The circuit breaker in our panel rolls in and out on a truck with four wheels, pushed by hand and guided by two channel rails. Design the wheel; the yearly need is 2000.

Take the chassis' side as zero and measure outward. A fixed axle, 15.92 mm in diameter, runs to 20.5 and ends in a head of 22 diameter that reaches 25. The rail's upright web is at 26, and its lip reaches inward to 6. The axle's centre is 35 above the rail's floor and the lip's underside 71.5 above it. Floor and web meet in an inside bend of 3 mm radius.

The wheels' outer faces also steer the truck, to within 0.7 mm of each web. The truck weighs an estimated 145 kg, and on an uneven rail one wheel may carry half: 145 × 9.81 / 2 = 0.71 kN. The wheel must turn freely without regular greasing of a separate bearing.

One piece has to roll, steer and act as its own bearing at hand speed. It is turned from C45 bar, with a reamed bore, and zinc plated outside that bore so that the fit survives.

- **Tread:** 70 mm in diameter, which leaves 1.5 under the rail's lip. With the hub against the chassis, its outer face stands at 25.3, just under 0.7 from the web.
- **Outer edge:** rounded 4, more than the rail's 3 mm bend. A square edge would climb the bend and lift the truck.
- **Bore:** 16 mm, 0.08 over the axle and 20.3 long. The pressure is 710 / (15.92 × 20.3) = 2.2 MPa, low enough for plain steel on steel at this speed.
- **Recess:** 24 wide and 5 deep, so the axle's head sits at least 0.3 inside the steering face, and never scrapes the web.
- **Hub:** 26 in diameter and 4.0 long toward the chassis. It keeps the tread 4 off the chassis and rubs only on a small ring. End play is 0.2, all of it at the axle's head. With a hub of 3.8, the web would first push the wheel 0.2 toward the chassis, so the truck could stray almost 0.9 instead of 0.7.

CAD program (build123d, mm):

```python
"""Wheel. z runs outward from the tread's inner face, which lies 4 outward of the chassis' side."""

import math
from itertools import pairwise
from build123d import *

CENTRE = [(0, 0)]
WHEEL_D = 70
WHEEL_BORE = 16
CHASSIS_HALF = 295
WHEEL_X = (299, 320.3)
PLANES = {"x": Plane.YZ, "y": Plane.XZ, "z": Plane.XY}
WAYS = {"x": Vector(1, 0, 0), "y": Vector(0, 1, 0), "z": Vector(0, 0, 1)}


def point(axis, level, spot):
    return PLANES[axis].from_local_coords(tuple(spot)) + WAYS[axis] * level


def joined(turns):
    """A face through corners (one point) and arcs (three points), with straight lines between them."""
    with BuildSketch(mode=Mode.PRIVATE) as sketch:
        with BuildLine():
            for this, following in pairwise([*turns, turns[0]]):
                if len(this) == 3:
                    ThreePointArc(*this)
                if (Vector(this[-1]) - Vector(following[0])).length > 1e-6:
                    Line(this[-1], following[0])
        make_face()
    return sketch.sketch


def outline(corners):
    """A polygon of corners (u, v) or (u, v, radius)."""
    turns = []
    for k, corner in enumerate(corners):
        here = Vector(corner[:2])
        if len(corner) == 2:
            turns.append([here])
            continue
        back, ahead = ((Vector(corners[i % len(corners)][:2]) - here).normalized() for i in (k - 1, k + 1))
        half = math.acos(back.dot(ahead)) / 2
        reach, crown = corner[2] / math.tan(half), corner[2] / math.sin(half) - corner[2]
        turns.append([here + back * reach, here + (back + ahead).normalized() * crown, here + ahead * reach])
    return joined(turns)


def turned(axis, profile, spots=CENTRE, mode=Mode.ADD):
    """Revolves a profile of (radius, place along the axis) about the axis through each spot."""
    section = outline(profile)
    for spot in spots:
        origin, radial = point(axis, 0, spot), PLANES[axis].x_dir
        revolve(Plane(origin, radial, radial.cross(WAYS[axis])) * section, Axis(origin, WAYS[axis]), mode=mode)


width = WHEEL_X[1] - WHEEL_X[0]
with BuildPart() as part:
    hub = CHASSIS_HALF - WHEEL_X[0]  # no play here, or the truck strays further before the web steers it
    turned("z", [(WHEEL_BORE / 2, hub), (13, hub), (13, 0), (WHEEL_D / 2, 0, 1), (WHEEL_D / 2, width, 4), (12, width), (12, width - 5),
                 (WHEEL_BORE / 2, width - 5)])

result = part.part
```
